A shift fork in a tiller's gearbox slides along a fixed rail that must guide it, index it and stop it at both ends. Taking the case's mid-plane as zero and right as positive, the case is bored 12 mm in its left wall and 14 mm in its right, with inner faces at ±53.5 and outer faces at ±74 mm; the fork is 51 mm long, bored 12.1 mm, and its centre stands at +24 mm in low gear and moves left in four steps of 12 mm, carrying a sprung 6.35 mm ball 14 mm to the left of its centre. An M6 set screw in the case's right wall bears on the rail at +67 mm. The ball should hold with about 50 N, the driver can push the fork against either end with 540 N, oil must not leak past the rail, and 4,000 are needed a year.

The two bores suggest a stepped rod pushed in from the right. It is 12.02 mm in diameter up to +49.5 mm and 14.02 mm beyond, so both ends press oil-tight into the case. An 18 mm head stops it at the outer face and sets its position. The head holds only against a push to the left; when the fork is pushed to the right in low gear, the press fits and the set screw hold the rail.

The step at +49.5 mm is also the fork's stop in low gear. A sharp edge there, 0.01 mm proud of the 14 mm bore all round, would shave it on the way in and spoil the oil-tight press. So the edge has a lead-in 1 mm long at 15 degrees, which still leaves the fork a stop face out to 13.5 mm in diameter. At the other end a groove of 9 mm diameter takes a clip whose face stands at -49.5 mm. Between them the 51 mm fork has exactly its 48 mm of travel.

Five notches lie at +10, -2, -14, -26 and -38 mm. They are 1.2 mm deep with ramps of about 41 degrees, so the ball holds but can be pushed out. I turn them all round, so the rail needs no angular setting. The ball would soon mark soft steel, hence 16MnCr5, case-hardened and ground.

The part in CadQuery (millimetres):

```python
"""Shift rail."""

import cadquery as cq

STEP = 12
RAIL_D = 12
RAIL_STEP_D = 14
FORK_L = 51
FORK_Y = 24
DETENT_Y = -14
NOTCH = 1.2
NOTCH_FLAT = 1.1
NOTCH_RAMP = 1.4
BOSS_Y = 74
TIGHT = 0.02
LEAD_IN = (0.27, 1)  # depth and length, for 15 degrees


def turned(outline):
    """Revolves an outline of (radius, z) about z."""
    return cq.Workplane("XZ").polyline(outline).close().revolve(360, (0, 0, 0), (0, 1, 0))


def stepped(rows, hole=0, edge=0.8):
    """Outline of a round piece with chamfered ends, from rows of (diameter, from z, to z)."""
    points = [(d / 2, z) for d, *ends in rows for z in ends]
    (r0, z0), (r1, z1) = points[0], points[-1]
    return [(hole / 2, z0), (r0 - edge, z0), (r0, z0 + edge), *points[1:-1], (r1, z1 - edge), (r1 - edge, z1), (hole / 2, z1)]


def groove(d, z0, z1):
    return turned([(d / 2, z0), (d, z0), (d, z1), (d / 2, z1)])


NOTCHES = [FORK_Y + DETENT_Y - k * STEP for k in range(5)]  # low, neutral, high, neutral, reverse
FORK_END, E_CLIP = FORK_Y + FORK_L / 2, (9, 18.5, 1.1)  # the fork stops on the rail's shoulder and on its DIN 6799 clip: groove, outside, thickness
RAIL_ROD = [(RAIL_D + TIGHT, -BOSS_Y, FORK_END), (RAIL_STEP_D + TIGHT, FORK_END, BOSS_Y), (18, BOSS_Y, BOSS_Y + 3)]  # oil-tight in the case, and set by its head
CLIP_GROOVE = (E_CLIP[0], -FORK_END - E_CLIP[2] - 0.05, -FORK_END)
RAIL_NOTCHES = [(RAIL_ROD[0][0] - 2 * depth, y + dy) for y in NOTCHES[::-1] for depth, dy in ((0, -NOTCH_FLAT - NOTCH_RAMP), (NOTCH, -NOTCH_FLAT), (NOTCH, NOTCH_FLAT), (0, NOTCH_FLAT + NOTCH_RAMP))]

outline = stepped(RAIL_ROD)
step_r, step_y = outline[4]
outline[4:5] = [(step_r - LEAD_IN[0], step_y), (step_r, step_y + LEAD_IN[1])]  # keeps the step's edge from shaving the case's bore
rail = turned([*outline[:3], *[(d / 2, y) for d, y in RAIL_NOTCHES], *outline[3:]])
rail = rail.cut(groove(*CLIP_GROOVE))

result = rail
```
